- Pressed by a finger once a year to trip a breaker mechanically.
- Datum: stem axis, and the top of the pocket floor it passes through; heights up from there (mm).
- Floor 2.5 thick, with a 3.6 hole.
- Front cover: a 6.8 x 7.4 guide, centred 1.0 to one side of the axis, from height 13.5 to the outer face at 22.5.
- Return spring round the stem: 5.6 outside, 4.6 inside, standing on the floor, 12 long at rest, about 3 N.
- Below, a lever's finger has its top 5.6 under the datum. It trips after about 2 of button travel and may be pushed down 4.1 at most.
- The button must stay in place when the front cover is off, and shouldn't be pressed by accident.
- 100,000 a year, beside live parts.

The button has to snap in and stay, so it needs a tough plastic: flame-retardant PA6 with 30% glass. It is moulded lying on its side. The barbs, the split and the coring then all draw without side cores.

The stem is 3.3 thick and split by a 1.2 slot. Its barbs are 1.2 wide and stand 0.35 past the hole on each side. Their ends are rounded to the hole's radius of 1.8, so each leg has to bend in only that 0.35. Each leg is 1.05 thick and bends over about 6.7, so the strain is 1.5 x 1.05 x 0.35 / 6.7² = 1.2%. The leg ends, 2.5 below the barbs' tops, move in 0.35 + 2.5 x 1.5 x 0.35 / 6.7 = 0.55, and they would meet after 0.6.

Barbs with flat ends wouldn't pass the hole freely. Their corners would need each leg to bend in 0.45, at a strain of 1.6%, and the leg ends would have to move in 0.45 + 2.5 x 1.5 x 0.45 / 6.7 = 0.70.

A flange takes the spring below and stops under the guide above. A shoulder on the stem meets the floor after 4, before the lever reaches its own limit. The tip starts 0.4 above the finger.

The 6.2 x 6.8 head ends 0.8 below the cover's face, out of the way of a passing hand. It is cored from both sides to a 2 web.

CAD program (FreeCAD, mm):

```python
"""Test button. z = 0 is the breaker's back; the brief's datum, the top of the pocket floor, is at z = 52.5."""

import math

import FreeCAD as App
import Part
from FreeCAD import Vector

SIDES = (-1, 1)
FACE = 66
FRONT = 75
PLAY = 0.2
BUTTON_X = -47.2
BUTTON_W = 6.2
BUTTON_L = 6.8
POCKET_FLOOR = 52.5
POCKET_T = 2.5
BUTTON_FLANGE, BUTTON_TIP, BUTTON_TRAVEL, STEM_X, STEM_D = 64.5, 47.3, 4, -46.2, 3.3


def centred_box(width, length, height, x, z):
    """Box centred on x and y = 0, standing on z."""
    return Part.makeBox(width, length, height, Vector(x - width / 2, -length / 2, z))


def rounded_box(width, length, height, radius, x, z):
    """Centred box with rounded upright edges."""
    box = centred_box(width, length, height, x, z)
    upright = [e for e in box.Edges if abs(e.tangentAt(e.FirstParameter).z) > 0.9]
    return box.makeFillet(radius, upright)


button = rounded_box(BUTTON_W, BUTTON_L, FRONT - 0.8 - FACE, 0.6, BUTTON_X - STEM_X, FACE)

# flange and stem
parts = [rounded_box(BUTTON_W - 0.6, BUTTON_L + 2.6, FACE - BUTTON_FLANGE, 2.6, 0, BUTTON_FLANGE)]
for radius, foot in ((2.2, POCKET_FLOOR + BUTTON_TRAVEL), (STEM_D / 2, BUTTON_TIP)):
    parts.append(Part.makeCylinder(radius, BUTTON_FLANGE - foot, Vector(0, 0, foot)))

# barbs on the split stem snap under the pocket's floor; their ends are rounded to the radius of its hole
barb_height = POCKET_FLOOR - POCKET_T - PLAY - BUTTON_TIP
top_y = (STEM_D + 1) / 2
hole_radius = STEM_D / 2 + 0.15
tip_radius = hole_radius - barb_height / math.tan(math.radians(75))
for i in SIDES:
    cone = Part.makeCone(tip_radius, hole_radius, barb_height, Vector(0, i * (top_y - hole_radius), BUTTON_TIP))
    parts.append(cone.common(centred_box(1.2, BUTTON_L, 22, 0, BUTTON_TIP - 11)))
button = button.multiFuse(parts).removeSplitter()

button = button.cut(centred_box(BUTTON_W, 1.2, 22, 0, BUTTON_TIP - 11))
for i in SIDES:  # coring
    button = button.cut(centred_box(BUTTON_W - 2, BUTTON_L - 3, 6, i * BUTTON_W / 2, FACE + 0.2))

result = button.removeSplitter()
Part.show(result)
```
